A hand-held tester has a clear window over its LCD, and this part holds the window in the top of the case and gives the display a light border.

Measure from the centre of the display, with z = 0 at the case's top face under the keypad film. The window is 49.3 x 28.8 x 1.5 mm and must finish flush at z = 0. The LCD shows 47 x 27.5 mm, and its glass lies at z = −3.15. The film, 0.25 mm thick, is glued over the case and over your part; its opening is 51.5 x 31 mm and it must cover your outer joint. The case is 2 mm thick, moulded, and will be recessed to suit you with 0.15 mm of play all round, within 60 x 38 mm.

Loads are finger pressure on the window. Oil mist reaches the top face. Quantity: 3,000 a year.

Finger pressure on the window has to end up in the case and not on the LCD. That calls for a flange resting in a step of the case. It measures 55.5 x 35 mm and is 1.1 mm thick, so the film laps 2 mm over it on every side and hides the joint.

Below the flange a narrower body, 52 x 31.5 mm, goes down to 2.6 mm and stiffens the ring. That leaves 0.55 mm above the glass.

The window drops into a seat 1.5 mm deep with 0.15 mm of play round it. It rests on a ledge 1.3 mm wide at the ends and 0.8 mm along the sides, inside an opening that matches the viewing area.

I mould it in ABS, which bonds well and can be white while the case is dark. All upright faces have 1° of draft, and the part needs no slides.

CAD program (OpenSCAD, mm):

```openscad
// Display frame.

$fn = 96;

VIEW_L = 47;
VIEW_W = 27.5;
BEZEL_STEPS = [[55.5, 35, 1.1], [52, 31.5, 2.6]];  // length, width, depth
WINDOW_L = 49.3;
WINDOW_W = 28.8;
WINDOW_T = 1.5;
TAPER = 1;
eps = 0.01;

// Rounded block from z = 0 down to -depth, narrowing downwards.
// above and below lengthen it along the same taper.
module tapered_block(length, width, radius, depth, above = 0, below = 0) {
    hull()
        for (x = [-1, 1], y = [-1, 1])
            translate([x * (length / 2 - radius), y * (width / 2 - radius), -depth - below])
                cylinder(
                    h = depth + above + below,
                    r1 = radius - (depth + below) * tan(TAPER),
                    r2 = radius + above * tan(TAPER)
                );
}

difference() {
    union()
        for (step = BEZEL_STEPS)
            tapered_block(step[0], step[1], 1, step[2]);

    // View opening
    tapered_block(VIEW_L, VIEW_W, 0.5, BEZEL_STEPS[1][2], above = eps, below = eps);

    // Window pocket
    tapered_block(WINDOW_L + 0.3, WINDOW_W + 0.3, 0.6, WINDOW_T, above = eps);
}
```
